This plate carries the switchgear of an outdoor 400 V capacitor cabinet. It goes in complete through a 630 mm door opening; then only its front is in reach. 200 a year. Load: 10 kg of devices, 40 N pushes from the front. Damp air.

x and z in mm from the cabinet's lower middle:

- Uprights behind, beyond x ±293: M6 at ±303, z 437 and 655, scatter ±1.5 in x, ±0.7 in z
- Rails: M5 at x -111, 64, 239, z 450 and 582
- Main breaker: M4 at -207 ±15, 488 ±38
- Busbar supports: M4 at x -207, -99.5, 25.1, 125.1, 225.1, z 630.5 and 675.5
- Earth bar, x -280: M6 at z 485, 545; screw tips at 465, 505, 525, 565
- Cable cleats behind: M4 at -175 ±39, 437 and -156 ±39, 565
- Three 9 mm cables, 26 apart about x -156, come forward at z 642 to 666

Ceiling at z 698. Close behind the door opening, posts leave only 575 mm between them from z 443 to 645.

The door opening limits the width: 624 mm passes with 3 mm to spare on each side. The plate goes in below the posts and is lifted behind them. The height, z = 421 to 690, covers every fixing.

A flat 2 mm sheet, held 606 mm apart, would bow 5 mm under a 40 N push in its middle. Top and bottom are therefore folded back to a depth of 14 mm, which keeps it under 1 mm. The folds are 580 mm long and end 3 mm short of the uprights.

The back is out of reach, so the holes for devices are sized for pressed-in nuts: 5.4 mm for M4, 6.4 for M5 and 8.7 for M6. The cleats behind get 4 mm holes for flush studs. Four 8 mm holes clear the tips of the earth screws.

A notch, 84 mm wide and open at the top, interrupts the upper fold and lets the three cables through; its corners have 8 mm radii. Slots of 9.5 × 7.5 mm at the uprights take up the scatter.

Galvanised steel needs no paint, so the earth bar bolts straight on to conducting metal. The sheet is laser-cut, deburred and bent twice.

The part in OpenSCAD (millimetres):

```openscad
// Mounting plate; the three cables pass through its notch

$fn = 96;
eps = 0.01;

PLATE = 2;
STUD_HOLE = 8;  // clears the tip of an M6 earth screw
CLINCH_HOLE = [[4, 5.4], [5, 6.4], [6, 8.7]];
BOLT_SLOT = [9.5, 7.5];  // takes up the scatter of the welded shell
PLATE_W = 624;
PLATE_Z = [421, 690];
PLATE_FLANGE = 14;
PLATE_BOLTS = [for (x = [-303, 303], z = [437, 655]) [x, z]];
PLATE_FLANGE_L = 580;
NOTCH_X = -156;  // the three cables' way forward
NOTCH_Z = 628;
NOTCH_W = 84;
NOTCH_R = 8;
STEPS = 4;
STEP_PITCH = 100;
CONTACTOR_X = [for (k = [0 : STEPS - 1]) -66 + k * STEP_PITCH];
LOWER_ROW = 450;
UPPER_ROW = 582;
PLATE_RAIL_X = 64;
PLATE_RAIL_SCREWS = [-175, 0, 175];
POLE = 17.8;
BREAKER_X = [CONTACTOR_X[1] - 4 * POLE, for (k = [1 : STEPS - 1]) CONTACTOR_X[k]];
ARRESTER_X = BREAKER_X[0] - 3.5 * POLE;  // at the fed end of the bars, nearest the earth bar
MAIN_X = -207;
MAIN_POLE = 30;
MAIN_Z = 488;
MAIN_FIX_Y = 38;
BAR_T = 2;
BAR_Z = [664, 652, 640];  // undersides of L1, L2, L3
SUPPORT_X = [-207, ARRESTER_X, for (k = [1 : STEPS - 1]) BREAKER_X[k] - POLE / 2];  // the lugs lie between the first two; 6 kA puts 1.1 kN a metre on a bar
SUPPORT_Z = BAR_Z[1] + BAR_T / 2;
SUPPORT_SCREW = 22.5;
EARTH_X = -280;
EARTH_Z = 515;
EARTH_PITCH = 20;
CLEAT_AT = [[-175, 437], [NOTCH_X, 565]];
CLEAT_STUD = 39;
SIDES = [-1, 1];

MAIN_FIXINGS = [for (x = SIDES, z = SIDES) [MAIN_X + x * MAIN_POLE / 2, MAIN_Z + z * MAIN_FIX_Y]];
SUPPORT_FIXINGS = [for (x = SUPPORT_X, side = SIDES) [x, SUPPORT_Z + side * SUPPORT_SCREW]];
RAIL_FIXINGS = [for (z = [LOWER_ROW, UPPER_ROW], x = PLATE_RAIL_SCREWS) [PLATE_RAIL_X + x, z]];
CLEAT_FIXINGS = [for (p = CLEAT_AT, side = SIDES) [p[0] + side * CLEAT_STUD, p[1]]];
EARTH_FIXINGS = [for (k = [-1.5, 1.5]) [EARTH_X, EARTH_Z + k * EARTH_PITCH]];
EARTH_WAYS = [for (k = [-2.5, 0.5, -0.5, 2.5]) [EARTH_X, EARTH_Z + k * EARTH_PITCH]];  // supply, control, body, arrester

low = PLATE_Z[0];
high = PLATE_Z[1];

module rounded(w, h, r) {
    offset(r = r) square([w - 2 * r, h - 2 * r], center = true);
}

// Section of the folded sheet, y across and z up; inside bend radius t
module folded(t) {
    intersection() {
        translate([0, low]) square([PLATE_FLANGE, high - low]);
        translate([PLATE_FLANGE, (low + high) / 2]) difference() {
            rounded(2 * PLATE_FLANGE, high - low, 2 * t);
            rounded(2 * (PLATE_FLANGE - t), high - low - 2 * t, t);
        }
    }
}

// Stands an x-z profile up, from y0 to y1
module upright(y0, y1) {
    translate([0, y1, 0]) rotate([90, 0, 0]) linear_extrude(y1 - y0) children();
}

module holes(places, d) {
    for (p = places) translate(p) circle(d = d);
}

module slot(size) {
    hull()
        for (side = SIDES)
            translate([side * (size[0] - size[1]) / 2, 0]) circle(d = size[1]);
}

difference() {
    union() {
        rotate([90, 0, 90]) linear_extrude(PLATE_FLANGE_L, center = true) folded(PLATE);
        upright(0, PLATE)
            translate([0, (low + high) / 2]) rounded(PLATE_W, high - low - 6 * PLATE, 3);
    }
    upright(-eps, PLATE_FLANGE + eps) {
        translate([NOTCH_X, high]) rounded(NOTCH_W, 2 * (high - NOTCH_Z), NOTCH_R);
        holes(concat(MAIN_FIXINGS, SUPPORT_FIXINGS), lookup(4, CLINCH_HOLE));
        holes(RAIL_FIXINGS, lookup(5, CLINCH_HOLE));
        holes(EARTH_FIXINGS, lookup(6, CLINCH_HOLE));
        holes(CLEAT_FIXINGS, 4);  // for flush clinch studs
        holes(EARTH_WAYS, STUD_HOLE);
        for (p = PLATE_BOLTS) translate(p) slot(BOLT_SLOT);
    }
}
```
